The cover closes a pocket at the front of a pool robot's lid and carries the lid's latch.

Datum: x from the centre plane, y rearward, z above the floor.
- Pocket: x ±43, floor z 231.5, back wall y −115, open in front. The floor ends at y −128.6; the latch hangs down in front of it. 2.9 screws come up through the floor at x ±24, y −122.5. A block on the back wall, 14 wide, has its face at y −116.15.
- Latch: swings 15° on a loose 4 mm pin, 85 long, at y −129, z 244. Its front face is at y −135 when shut. It is 79 wide up to z 237 and 73 above z 240. The cover must stop it there, whatever the pin's play.
- Coil spring: 8 in diameter, 21 N with the latch shut and 31 N with it pressed in, along y at z 236.5, from the latch to y −121.

The outside continues the lid's curved surface, which is supplied. Sun and pool water. 60,000 a year.

The cover is a curved skin outside and a bearing block inside, so it is moulded in one piece. ASA keeps its colour in the sun.

The skin is about 2.5 mm thick and stands 0.5 mm proud of the lid, with 0.4 mm of gap to the pocket. Two ears at x ±38.5, 2.7 mm thick at the pin, hold it in 4.1 mm holes. The pocket's walls, just past the pin's ends, keep it in.

The ears also stop the latch. Their edges lie at y −135, in front of its wide part and level with the spring, which presses the latch straight onto them. Play at the pin then hardly moves the shut position.

The spring bears on a cross wall at y −121, which ties the ears to the two screw bosses. Two ribs, 9.5 mm apart at the spring, keep it in place and reach back to the lid's block, so the spring's 21 to 31 N go into the lid and do not bend the wall. Side pins in the mould form the pin's holes.

CAD program (build123d, mm):

```python
"""Latch cover."""

import functools
import math
from build123d import *

DRAFT = 0.6  # degrees, on the walls along a pull; the latch's stop edges and the pilots' threaded lengths are straight
LEAN = math.tan(math.radians(DRAFT))
FAR = 400  # beyond the product
SMALL_PILOT = 2.3
SMALL_BOSS = 6.5
SEAM = (232.5, 10, 132, 121, -167, 149, 50, 43, 19, 2.5, 10)
LID_WAIST = (251, 7.5, 119, 111, -155, 140, 48, 40, 16, 2.5, 9)
LID_CROWN = (275, 4.5, 94, 86, -134, 118, 44, 33, 11, 2.5, 8)
LID_TOP, LID_TOP_Y, LID_TOP_RADIUS, LID_SHOULDER = 279, 100, 1250, 12
PIN_SEAT = 4.1
COVER_X = 43
COVER_BACK = -115
TROUGH_Z = 231.5
TAB_X = 39.5
TAB_Y = -135
LATCH_Y = -129
LATCH_Z = 244
SPRING_SEAT_Y = -121
SPRING_DIAMETER = 8
COVER_SCREWS = [(x, -122.5) for x in (-24, 24)]


def outline(*corners):
    """A face through corners (u, v), or (u, v, radius) where the corner is rounded."""
    marks = []
    for before, corner, after in zip(corners[-1:] + corners[:-1], corners, corners[1:] + corners[:1]):
        at = Vector(corner[:2])
        if len(corner) == 2:
            marks.append([at])
            continue
        a, b = (Vector(before[:2]) - at).normalized(), (Vector(after[:2]) - at).normalized()
        half = math.radians(a.get_angle(b)) / 2
        leg, bulge = corner[2] / math.tan(half), corner[2] / math.sin(half) - corner[2]
        marks.append([at + a * leg, at + (a + b).normalized() * bulge, at + b * leg])
    edges = []
    for mark, following in zip(marks, marks[1:] + marks[:1]):
        if len(mark) == 3:
            edges.append(Edge.make_three_point_arc(*mark))
        edges.append(Edge.make_line(mark[-1], following[0]))
    face = Face(Wire(edges))
    return face if face.normal_at().Z > 0 else -face


def mirrored(*corners):
    """The corners of a symmetric outline, from those of its right half."""
    return [*corners, *((-c[0], *c[1:]) for c in reversed(corners))]


def oblong(width, length, radius=0):
    return outline(*((u * width / 2, v * length / 2, radius)[: 3 if radius else 2] for u, v in ((1, -1), (1, 1), (-1, 1), (-1, -1))))


def lofted(*faces, ruled=True):
    return Solid.make_loft([f.outer_wire() for f in faces], ruled)


class Post(BasePartObject):
    """A round boss or hole along z: diameter d at its root, drafted toward its tip."""

    def __init__(self, d, root, tip, draft=DRAFT, mode=Mode.ADD):
        top = d / 2 - abs(tip - root) * math.tan(math.radians(draft))
        section = Plane.XZ * outline((0, root), (d / 2, root), (top, tip), (0, tip))
        super().__init__(Solid.revolve(section, 360, Axis.Z), mode=mode)


class Pilot(BasePartObject):
    """A blind hole along z for a thread-forming screw: a lead-in, so many diameters straight for the thread."""

    def __init__(self, d, mouth, bottom, straight=2.8, mode=Mode.SUBTRACT):
        depth, way = abs(bottom - mouth), math.copysign(1, bottom - mouth)
        wall = [(0, 0), (d / 2 + 0.3, 0), (d / 2, 0.3), (d / 2, min(depth, straight * d))]
        if depth > straight * d:
            wall.append((d / 2 - (depth - straight * d) * 1.1 * LEAN, depth))
        super().__init__(turned(*((r, mouth + way * z) for r, z in [*wall, (0, depth)])), mode=mode)


class Pad(BasePartObject):
    """A block or pocket along z with rounded corners: its size at the root, drafted toward its tip."""

    def __init__(self, width, length, radius, root, tip, draft=DRAFT, mode=Mode.ADD):
        less = abs(tip - root) * math.tan(math.radians(draft))
        top = oblong(width - 2 * less, length - 2 * less, radius and max(radius - less, 0.3))
        super().__init__(lofted(Pos(0, 0, root) * oblong(width, length, radius), Pos(0, 0, tip) * top), mode=mode)


class Rib(BasePartObject):
    """A plate in the xz plane through corners (x, z): thick at the height root, drafted away from it."""

    def __init__(self, corners, thick, root, rotation=(0, 0, 0), mode=Mode.ADD):
        face = Plane.XZ * outline(*corners)
        low, high = face.bounding_box().min.Z - 1, face.bounding_box().max.Z + 1
        heights = [low, root, high] if low + 2 < root < high - 2 else [low, high]
        wedge = Plane.YZ * outline(*mirrored(*((thick / 2 - abs(z - root) * LEAN, z) for z in heights)))
        plate = Solid.extrude(Pos(0, -thick, 0) * face, (0, 2 * thick, 0)) & Solid.extrude(Pos(-FAR, 0, 0) * wedge, (2 * FAR, 0, 0))
        super().__init__(plate, rotation=rotation, mode=mode)


def turned(*corners):
    """A solid of revolution about z through corners (radius, z)."""
    return Solid.revolve(Plane.XZ * outline(*corners), 360, Axis.Z)


def ball(radius, y, top):
    """A sphere on the centre plane whose highest point is at y, top."""
    return Pos(0, y, top - radius) * Rot(0, 90, 0) * Solid.make_sphere(radius)


def sideways(side, y, z, x=0, turn=0):
    """The frame of a piece on an axis along x: its z points outward on that side."""
    return Plane((side * x, y, z), (0, 1, 0), (side, 0, 0)).location * Rot(0, 0, turn)


def ring(row, inset=0, drop=0):
    """One section of the skin: four bowed sides with rounded corners, in a tilted plane."""
    z, tilt, front_x, back_x, front, back, front_radius, back_radius, front_bow, side_bow, back_bow = row
    stretch = 1 / math.cos(math.radians(tilt))
    front, back = front * stretch, back * stretch
    corners = [(-front_x, front + front_bow), (front_x, front + front_bow), (back_x, back - back_bow), (-back_x, back - back_bow)]
    waist = ((front_x + back_x) / 2 + side_bow, (front + front_bow + back - back_bow) / 2)
    middles = [(0, front), waist, (0, back), (-waist[0], waist[1])]
    pull = lambda x, y, both: (x - inset * math.copysign(bool(x), x), y - inset * math.copysign(both, y))
    corners, middles = [pull(*c, 1) for c in corners], [pull(*m, not m[0]) for m in middles]
    face = Face(Wire([Edge.make_three_point_arc(corners[k], middles[k], corners[(k + 1) % 4]) for k in range(4)]))
    face = face.fillet_2d(front_radius - inset, [v for v in face.vertices() if v.Y < 0])
    face = face.fillet_2d(back_radius - inset, [v for v in face.vertices() if v.Y > 0])
    return Pos(0, 0, z - drop) * Rot(tilt, 0, 0) * face


@functools.cache
def lid_skin(depth=0):
    """The lid's outside, or a face that lies depth under it."""
    foot = tuple(a - 0.25 * (b - a) + 0.03 * (c - 2 * b + a) for a, b, c in zip(SEAM, LID_WAIST, LID_CROWN))
    sides = lofted(*(ring(row, 0.8 * depth, 0.6 * depth) for row in (foot, SEAM, LID_WAIST, LID_CROWN)), ruled=False)
    dome = (sides & ball(LID_TOP_RADIUS, LID_TOP_Y, LID_TOP - depth)).solid()
    return dome.fillet(LID_SHOULDER - depth, dome.faces().filter_by(GeomType.SPHERE)[0].edges())


def trough(grow=0):
    """The pocket under the latch cover."""
    with BuildPart() as room:
        with Locations((0, COVER_BACK - 40)):
            Pad(2 * (COVER_X + grow), 80 + 2 * grow, 1 if grow > 0 else 3 + grow, TROUGH_Z - grow, 275, -DRAFT)
    return room.part


with BuildPart() as cover:
    add(lid_skin(-0.5))
    add(lid_skin(2), mode=Mode.SUBTRACT)
    with BuildPart(mode=Mode.PRIVATE) as inside:  # ears, bosses and spring pocket
        stop = [(SEAM[4], 266), (SEAM[4], TROUGH_Z), (TAB_Y, TROUGH_Z), (TAB_Y, LATCH_Z - 4)]  # the spring lays the tab's face on these edges, whatever the pin's play
        with Locations((-TAB_X + 1, 0), (TAB_X - 1, 0)):
            Rib([*stop, (LATCH_Y + 2, LATCH_Z - 5), (SPRING_SEAT_Y + 1, TROUGH_Z + 1), (SPRING_SEAT_Y + 1, 266)], 3, 260, (0, 0, 90))
        with Locations(*COVER_SCREWS):
            Post(SMALL_BOSS, TROUGH_Z, 270, -DRAFT)
        with Locations((0, SPRING_SEAT_Y + 0.95)):  # the spring's seat, a wall that ties the ears to the bosses
            Rib(mirrored((TAB_X + 1, TROUGH_Z), (TAB_X + 1.5, 270)), 2.4, 260)
        with Locations(*COVER_SCREWS):
            Pilot(SMALL_PILOT, TROUGH_Z, 258)
        with GridLocations(SPRING_DIAMETER + 3, 0, 2, 1):
            Rib([(SPRING_SEAT_Y - 4.5, TROUGH_Z + 0.3), (COVER_BACK - 1.2, TROUGH_Z + 0.3), (COVER_BACK - 0.7, 270), (SPRING_SEAT_Y - 5, 270)], 2, 260, (0, 0, 90))
        add(lid_skin(0.8), mode=Mode.INTERSECT)
    add(inside.part)
    add(Pos(0, 0, -0.4) * trough(-0.4), mode=Mode.INTERSECT)
    with Locations(sideways(1, LATCH_Y, LATCH_Z)):
        Post(PIN_SEAT, -50, 50, 0, mode=Mode.SUBTRACT)  # the trough's walls keep the pin in

result = cover.part
```
